Heights are measured upward from the underside of a robot base's central boss.

- Job: lead two cable harnesses, 19 and 22 mm thick and 27 mm between centres, up through the greased first joint and keep the grease out.
- The pipe stands still and is fitted from below. The boss has a 65 mm bore, 20 mm deep, and round it at height 0 a 71 mm recess with an O-ring.
- A gear with a 68 mm bore spins round the pipe from 77 to 144 mm.
- A 65 × 85 × 10 lip seal in the turning part above sits from 145 to 155 mm and turns at up to 195°/s.
- A plastic bush with a 1.5 mm wall lines the mouth and stands 5 mm above it. A cap closes the space at 168 mm.
- Below the boss, 124 mm across is free of screw heads.
- 300 a year.

The bore and the spinning gear squeeze the wall from both sides. The harnesses need 9.5 + 27 + 11 = 47.5 mm, and the bush adds 3. A 57 mm bore leaves them some play. Outside, 64.96 mm slides into the boss and clears the gear by 1.5 mm all round. That leaves a 4 mm wall.

The pipe is turned from hollow bar. I choose C45 because it can be induction-hardened: the last 22 mm are hardened and ground, so that the lip does not wear a groove. The end needs a lead-in, since it is pushed up through the seal. A 1 mm chamfer at 45° would leave the end 62.96 mm across, while a lip seal for 65 mm wants about 61 mm and a slope of 15 to 30°, or the lip can fold or be cut. So the outer chamfer is 2 mm deep and 5 mm long, which is 22°, brings the end to 60.96 mm and still ends above the lip. A rim 1 mm wide is left for the bush to stand on. The pipe stops at 160 mm, which leaves 3 mm between bush and cap.

At the foot, a flange 104 mm across and 8 mm thick covers the O-ring's recess. Four 6.6 mm holes on an 86 mm circle leave 4 mm of land between recess and hole.

The model, in build123d:

```python
"""Cable pipe. z = 0 is the underside of its flange, 8 mm below the boss: a height in the brief is z - 8."""

import math
from dataclasses import dataclass
from itertools import pairwise
from build123d import *

X, Y, Z = Vector(1, 0, 0), Vector(0, 1, 0), Vector(0, 0, 1)
SLIP = 0.04
PITCH = {3: 0.5, 4: 0.7, 5: 0.8, 6: 1, 8: 1.25, 10: 1.5, 12: 1.75, 16: 2}
CLEARANCE = {3: 3.4, 4: 4.5, 5: 5.5, 6: 6.6, 8: 9, 10: 11, 12: 13.5, 16: 17.5}


def site(at, out, toward=None):
    """The plane of a face at a point, looking out of the metal."""
    return Plane(Vector(at), x_dir=toward or (Y if abs(out.X) > 0.9 else X), z_dir=out)


def seat(at, out, toward=None):
    return Location(site(at, out, toward))


def circle_of(at, out, across, count, start=0.0):
    turns = [math.radians(start + k * 360 / count) for k in range(count)]
    return [site(at, out).from_local_coords((across / 2 * math.cos(t), across / 2 * math.sin(t))) for t in turns]


def outline(points, radius=0, plane=Plane.XY):
    """A polygon with round corners; a point's third number is its own radius."""
    clockwise = sum(a[0] * b[1] - a[1] * b[0] for a, b in pairwise([*points, points[0]])) < 0
    with BuildSketch(plane) as sketch:
        Polygon(*(p[:2] for p in points[::-1 if clockwise else 1]), align=None)
        for p in points:
            if r := p[2] if len(p) > 2 else radius:
                fillet(sketch.vertices().sort_by_distance((*p[:2], 0))[0], r)
    return sketch.sketch


def spun(points, at=(0, 0, 0), out=Z):
    """A round body from points (radius, height, corner radius) about an axis."""
    return seat(at, out) * Solid.revolve(outline(points, plane=Plane.XZ).face(), 360, Axis.Z)


def staircase(steps, start=0):
    ends = [start, *(z for _, z in steps)]
    return [(d / 2, z) for (d, _), span in zip(steps, pairwise(ends)) for z in span]


@dataclass
class Turned:
    """Half section of a turned piece: steps (diameter, up to z) outside and inside, with all edges chamfered."""

    outside: list
    inside: list = ()
    edge: float = 0.5
    start: float = 0

    @property
    def end(self):
        return self.outside[-1][1]

    def points(self):
        ring = [Vector(p) for p in staircase(self.outside, self.start) + staircase(self.inside or [(0, self.end)], self.start)[::-1]]
        points = []
        for a, b, c in zip(ring[-1:] + ring[:-1], ring, ring[1:] + ring[:1]):
            size = min(self.edge, 0.4 * (a - b).length, 0.4 * (c - b).length)
            broken = size > 0.1 and b.X > 0 and (b - a).cross(c - b).Z > 0
            points += [b + (p - b).normalized() * size for p in (a, c)] if broken else [b]
        return [(p.X, p.Y) for p in points]

    def section(self):
        return outline(self.points(), plane=Plane.XZ)


@dataclass
class Holes:
    """Drilled, reamed or tapped holes. A thread is drawn at its major diameter, depth deep."""

    name: str
    points: list
    out: Vector
    d: float
    depth: float
    tapped: bool = False
    reamed: bool = False

    def drill(self):
        if self.tapped:
            return round(self.d - PITCH[self.d], 1), self.depth + 3 * PITCH[self.d]
        return (round(self.d - 0.2, 1), self.depth + 1) if self.reamed else (self.d, self.depth)

    def solids(self):
        d, depth = self.drill()
        step = [(self.d / 2, -self.depth), (d / 2, -self.depth)] if d < self.d else []
        hole = spun([(0, 0), (self.d / 2, 0), *step, (d / 2, -depth), (0, -depth - d / 2 * math.tan(math.radians(20)))])
        return [seat(p, self.out) * hole for p in self.points]


def machine(cuts):
    """Takes the machined features out of the part that is being built."""
    for cut in cuts:
        add(cut.solids(), mode=Mode.SUBTRACT, clean=False)


CABLE_PIPE = Turned([(104, 8), (65 - SLIP, 168)], [(57, 168)], edge=1)
LEAD_DEEP, LEAD_LONG = 2, 5  # the outer chamfer at the top, which opens the seal's lip
PIPE_PCD = 86
PIPE_CUTS = [Holes("Screw holes", circle_of((0, 0, 0), -Z, PIPE_PCD, 4, 45), -Z, CLEARANCE[6], 9)]
shape = CABLE_PIPE
cuts = PIPE_CUTS

with BuildPart() as piece:
    revolve(shape.section(), Axis.Z)
    machine(cuts)
    r, top = CABLE_PIPE.outside[-1][0] / 2, CABLE_PIPE.end
    # The cutter's section runs on past both ends of the chamfer
    add(spun([(r - 2 * LEAD_DEEP, top + LEAD_LONG), (r + LEAD_DEEP, top - 2 * LEAD_LONG), (r + LEAD_DEEP, top + LEAD_LONG)]), mode=Mode.SUBTRACT, clean=False)

result = piece.part
```
